- Holds two folding propeller blades under a drone's motor.
- Datum: shaft axis, on the motor's lower face; sizes in mm.
- The shaft stands 2.5 proud of that face, 8.03 across. Two M3 threads in the face lie 12.5 each side.
- The blades pivot 24 each side, on 5 mm steel bushes. A second plate below takes the bushes' other ends, and an M3 screw comes up through each bush.
- The blade roots have a 7 mm radius and must swing about 120° each way.
- At 4,200 rpm each blade pulls outward with an estimated 530 N, shared by the two plates. Peak torque is 1.5 N m.
- The propeller comes off the motor in one piece.
- Rain, dust, and knocks when folding.
- 400 a year.

Each plate takes half of a blade's pull, about 265 N. A flat bar of 6061, 20 mm wide and 4 mm thick, is ample: at its weakest section, beside the shaft hole, 11.9 x 4 mm carry it at under 6 MPa. The thickness is there for the threads at the pivots, not for the pull.

The plate is milled, since the holes need to sit true to each other for balance. An 8.1 mm hole centres it on the shaft. Two 3.2 mm holes take the screws to the motor, which share the 1.5 N m at 60 N each. Their heads stand below the plate, where the blade roots meet them at the end of their swing, so no separate stop is needed.

Each pivot has a recess 5.1 mm wide and 0.8 mm deep, in which the bush stands. The bush's edge takes the pull there at about 65 MPa, and the screw isn't left to carry it alone. The ends are rounded round the pivots.

The part in FreeCAD (millimetres):

```python
"""Hub plate. Z = 0 is its underside, 4 mm below the motor's face; Z runs up toward the motor."""

import FreeCAD as App
import Part
from FreeCAD import Vector

HUB_THICK = 4
HUB_PILOT = 8.1
BUSH_SEAT = 0.8
PIVOT_X = 24
HUB_SCREW_X = 12.5
HUB_WIDE = 20


def both(points):
    """The points and their mirror images across x = 0."""
    return [(side * p[0], *p[1:]) for p in points for side in (1, -1)]


def slot(x, wide):
    r = wide / 2
    edges = [
        Part.LineSegment(Vector(-x, -r, 0), Vector(x, -r, 0)).toShape(),
        Part.Arc(Vector(x, -r, 0), Vector(x + r, 0, 0), Vector(x, r, 0)).toShape(),
        Part.LineSegment(Vector(x, r, 0), Vector(-x, r, 0)).toShape(),
        Part.Arc(Vector(-x, r, 0), Vector(-x - r, 0, 0), Vector(-x, -r, 0)).toShape(),
    ]
    return Part.Face(Part.Wire(edges))


def holes(d, points, z0, z1):
    return [Part.makeCylinder(d / 2, z1 - z0, Vector(x, y, z0)) for x, y in points]


def make_hub_plate():
    hub = slot(PIVOT_X, HUB_WIDE).extrude(Vector(0, 0, HUB_THICK))
    cutters = holes(HUB_PILOT, [(0, 0)], 0, HUB_THICK)
    cutters += holes(3.2, both([(HUB_SCREW_X, 0)]), 0, HUB_THICK)
    cutters += holes(3, both([(PIVOT_X, 0)]), 0, HUB_THICK)
    cutters += holes(5.1, both([(PIVOT_X, 0)]), 0, BUSH_SEAT)  # the bushes stand in these
    for cutter in cutters:
        hub = hub.cut(cutter)
    return hub.removeSplitter()


result = make_hub_plate()
Part.show(result)
```
